The tub forms the floor and side walls of an 80 kg outdoor robot's frame, in rain and road spray; 150 are needed a year. Measured from the middle of the drive axle (x across, y aft, z up), wheel housings with 58 mm spigots and four M6 screws on a 74 mm circle bolt on at x ±174, tyres are 240 mm across, cross walls are welded in at y -180 and 240, and the floor's underside lies at z -50. A battery and cradle, 250 × 187, enter from below at y 137, on M6 screws at x ±148, y 61 and 213; M6 posts stand at x ±145, y -80 and 150; M6 shell screws enter the sides at y -187, z 52 and y 225, z 69; rollers 50 × 20 sit at x ±60, y -146, z -55, on M5 screws 22 mm to either side; and a 20 mm lifting bar at y -150, z -8 carries 450 N.

One sheet can be floor, side walls and wheel-arch liner, so I fold a U from 3 mm S355, 348 mm wide outside. It has two bends, needs no tooling, and welds readily to the cross walls. It is powder-coated after welding.

The walls stand to z 85, and rise over the axle in an arc of 140 mm radius. That is 20 mm more than the tyre's, so the wall shields the inside from spray. Floor and lower walls end at the front cross wall. Only above z 38 do two ears run on to y -208, to reach the front shell screws.

The battery opening is 252 × 188, and the roller slots are 21 × 55, which also drain the floor. The lifting bar gets holes of 22. Three millimetres hold only three turns of M6, so the cradle and shell screws get 8.7 mm holes for clinch nuts. The housings' spigots pass holes of 58.4.

The part in CadQuery (millimetres):

```python
"""Tub. Here z is measured from the ground, so the drive axle lies at z 120; x and y start at the axle's middle."""

import cadquery as cq

SIDES = (-1, 1)
SHELL_SLOTS = [(-187, 172), (225, 189)]
SHEET = 3
TUB_HALF, TUB_Y, TUB_Z, TUB_EAR = 174, (-180, 240), (70, 205), (-208, 158)
BULKHEAD_TOP = 288
LINER_R, CARRY_HOLE = 141, (-150, 112, 22)  # wheel arch liners; y, z and diameter of the holes for a carrying bar
LONG_POSTS = [(s * 145, y) for s in SIDES for y in (-80, 150)]
BATTERY = (250, 180, 165)
BATTERY_Y = 137
BATTERY_PLAY = 1
CRADLE_HALF = 160
AXLE_Z = 120
HOUSING_D = 58
DRIVE_PCD = 74
ROLLER, ROLLER_XY = (50, 20), (60, -146)
CLEARANCE = {5: 5.5, 6: 6.6}
CLINCH = {6: (8.7, 11, 4)}  # shank, body, height

CRADLE_SCREWS = [(sx * (CRADLE_HALF - 12), BATTERY_Y + sy * 76) for sx in SIDES for sy in SIDES]
ROLLER_SCREWS = [(sx * ROLLER_XY[0] + s * 22, ROLLER_XY[1]) for sx in SIDES for s in SIDES]
BAY_HALF, CRADLE_REACH = BATTERY[0] / 2 + BATTERY_PLAY, BATTERY[1] / 2 + BATTERY_PLAY / 2 + SHEET

length = TUB_Y[1] - TUB_EAR[0]
height = AXLE_Z + LINER_R - TUB_Z[0]

# the bent sheet
inside = (
    cq.Workplane("XY", origin=(0, TUB_EAR[0], TUB_Z[0] + SHEET))
    .box(2 * (TUB_HALF - SHEET), length, height, centered=(True, False, False))
    .edges("|Y and <Z")
    .fillet(SHEET)
)
tub = (
    cq.Workplane("XY", origin=(0, TUB_EAR[0], TUB_Z[0]))
    .box(2 * TUB_HALF, length, height, centered=(True, False, False))
    .edges("|Y and <Z")
    .fillet(2 * SHEET)
    .cut(inside)
)

# the ears stand forward of the floor
below_ears = (
    cq.Workplane("XY", origin=(0, TUB_EAR[0] - 1, 0))
    .box(2 * TUB_HALF, TUB_Y[0] - TUB_EAR[0] + 1, TUB_EAR[1], centered=(True, False, False))
    .edges("|X and >Y and >Z")
    .fillet(4)
)
tub = tub.cut(below_ears)

# the walls rise behind the tyres and keep their spray out
arches = cq.Workplane("YZ", origin=(0, 0, AXLE_Z)).circle(LINER_R - 1).extrude(TUB_HALF + 1, both=True)
above_walls = (
    cq.Workplane("XY", origin=(0, TUB_EAR[0], TUB_Z[1]))
    .box(2 * TUB_HALF, length, BULKHEAD_TOP - TUB_Z[1], centered=(True, False, False))
    .cut(arches)
)
tub = tub.cut(above_walls)

# holes through both walls: the drives with their screws, and the shell's mounts
wall_holes = [
    cq.Workplane("YZ", origin=(0, 0, AXLE_Z)).circle((HOUSING_D + 0.4) / 2),
    cq.Workplane("YZ", origin=(0, 0, AXLE_Z)).polarArray(DRIVE_PCD / 2, 45, 360, 4).circle(CLEARANCE[6] / 2),
    cq.Workplane("YZ").pushPoints(SHELL_SLOTS).circle(CLINCH[6][0] / 2),
    # a bar of 20 through here and the rear bumper take jacks, trestles or hands
    cq.Workplane("YZ").pushPoints([CARRY_HOLE[:2]]).circle(CARRY_HOLE[2] / 2),
]
for hole in wall_holes:
    tub = tub.cut(hole.extrude(TUB_HALF, both=True))

floor = cq.Workplane("XY", origin=(0, 0, TUB_Z[0]))

# the nose rollers' slots, which also drain the tub
slots = (
    floor.pushPoints([(s * ROLLER_XY[0], ROLLER_XY[1]) for s in SIDES])
    .rect(ROLLER[1] + 1, ROLLER[0] + 5)
    .extrude(SHEET)
    .edges("|Z")
    .fillet(2)
)
tub = tub.cut(slots)

for places, d in (
    (ROLLER_SCREWS, CLEARANCE[5]),
    (LONG_POSTS, CLEARANCE[6]),
    (CRADLE_SCREWS, CLINCH[6][0]),
):
    tub = tub.cut(floor.pushPoints(places).circle(d / 2).extrude(SHEET))

# the battery comes in from below
bay = (
    floor.center(0, BATTERY_Y)
    .rect(2 * BAY_HALF, 2 * (CRADLE_REACH + 0.5))
    .extrude(SHEET)
    .edges("|Z")
    .fillet(3)
)
tub = tub.cut(bay)

result = tub
```
